A small rocking toggle closes each breaker pole through a wire link, and holds it closed past dead centre.

- Datum: turning axis and pole mid-plane, seen from the right.
- Bearings: 4.15 mm holes in case walls lying 7.6 to 8.9 mm each side of the mid-plane.
- Room: 6.4 mm radius inside the case; a front window 10.4 mm wide.
- Tie bar: turns the toggle by a slot 10.3 x 2.5 mm, between radii 9.2 and 11.6 mm.
- Link: 1.6 mm wire, hinged 4.3 mm from the axis, 79.9° clockwise from the tie bar. It enters from the right and ends 3 mm beyond the mid-plane.
- Return spring: round the left bearing, pushing near 5 mm radius.
- Travel: 82° between stops in the window.
- Load: about 0.14 N m from the tie bar and 38 N in the link, both estimates.
- Life: 3,000 transfers; 200,000 pieces a year.

The toggle needs bearings, a lever, a crank and a spring stop round one axis. I mould all of them as one piece in PA6-GF30 V0, which also insulates the drive from the live mechanism.

A drum of 6.2 mm radius and 10 mm width fills the window. The link's hole is 1.75 mm and runs right through it, so the wire is supported well past the middle. Pockets from both sides leave a 2 mm web and a 1.3 mm rim, which avoids a thick lump that would sink. Solid spokes stay under the lever and the crank.

The lever is 2.4 mm thick and reaches 11.6 mm. The tie bar pushes it with 140 / 10.4 = 13.5 N. At the drum, 4.2 mm lower, that gives 13.5 x 4.2 / 9.1 mm³ = 6 MPa. The same lever meets the stops.

A 1.6 mm peg on the left face takes the spring's leg.

CAD program (FreeCAD, mm):

```python
"""Toggle."""

import FreeCAD as App
import Part
from FreeCAD import Vector
from math import atan2, cos, degrees, radians, sin, tan

DRAFT = 0.75  # of moulded walls


def turned(point, angle, about=(0, 0)):
    """A point of a piece that is turned by angle and has its origin at about."""
    c, s = cos(radians(angle)), sin(radians(angle))
    return about[0] + c * point[0] - s * point[1], about[1] + s * point[0] + c * point[1]


def bearing(a, b):
    return degrees(atan2(b[1] - a[1], b[0] - a[0]))


POLE = 17.8
TOGGLE, DRUM_R, DRUM_W, LEVER_T, LEVER_R, TRUNNION = (-9, 63), 6.2, 10, 2.4, 11.6, 4
OFF, ON, PAST_CENTRE = 36, -42, 14  # degrees; OFF and ON are counterclockwise from the upright lever, as drawn here
PIVOT = (5, 50.5)
CRANK = 4.3
LINK_D = 1.6
EYE = (1.5, 7.5)
EYE_ON = turned(EYE, 0, PIVOT)
CRANK_ANGLE = bearing(TOGGLE, EYE_ON) - PAST_CENTRE - ON  # on the toggle
PLAY = 0.15  # of a pin in a moulded eye
RETURN_D = 0.4
RETURN_R = 2.4
RETURN_Z = -7.3
RETURN_PEG = 0.8


def arm(angle, length, width, start, end, taper=DRAFT):
    """A drafted bar from the axis outward, with its full length and width at z = start."""
    height = abs(end - start)
    inset = height * tan(radians(taper))
    bar = Part.makeWedge(0, 0, -width / 2, -width / 2 + inset, 0,
                         length, height, width / 2, width / 2 - inset, length - inset)
    upright = App.Rotation(Vector(1, 0, 0), 90 if end > start else -90)
    bar.Placement = App.Placement(Vector(0, 0, start), App.Rotation(Vector(0, 0, 1), angle) * upright)
    return bar


def post(at, r, start, end, taper=DRAFT):
    """A drafted round with radius r at start."""
    height = abs(end - start)
    return Part.makeCone(r, r - height * tan(radians(taper)), height,
                         Vector(at[0], at[1], start), Vector(0, 0, 1 if end > start else -1))


side = post((0, 0), DRUM_R, 0, DRUM_W / 2).fuse(arm(90, LEVER_R, LEVER_T, 0, DRUM_W / 2))

# the boss and the spokes widen toward the floor of the hollow
hollow = post((0, 0), DRUM_R - 1.3, DRUM_W / 2, 1)
hollow = hollow.cut(post((0, 0), TRUNNION / 2 + 0.2, DRUM_W / 2, 1, -DRAFT))
for spoke, width in (CRANK_ANGLE, TRUNNION), (90, LEVER_T):
    hollow = hollow.cut(arm(spoke, DRUM_R, width, DRUM_W / 2, 1, -DRAFT))

half = side.cut(hollow).fuse(post((0, 0), TRUNNION / 2, DRUM_W / 2, POLE / 2 - 0.1))
toggle = half.fuse(half.mirror(Vector(0, 0, 0), Vector(0, 0, 1))).removeSplitter()
peg = turned((-RETURN_R - RETURN_D / 2 - RETURN_PEG, 4), -OFF)
toggle = toggle.fuse(post(peg, RETURN_PEG, -DRUM_W / 2, RETURN_Z + 0.7))
crank = turned((CRANK, 0), CRANK_ANGLE)
toggle = toggle.cut(Part.makeCylinder((LINK_D + PLAY) / 2, DRUM_W, Vector(crank[0], crank[1], -DRUM_W / 2)))

result = toggle.removeSplitter()
Part.show(result)
```
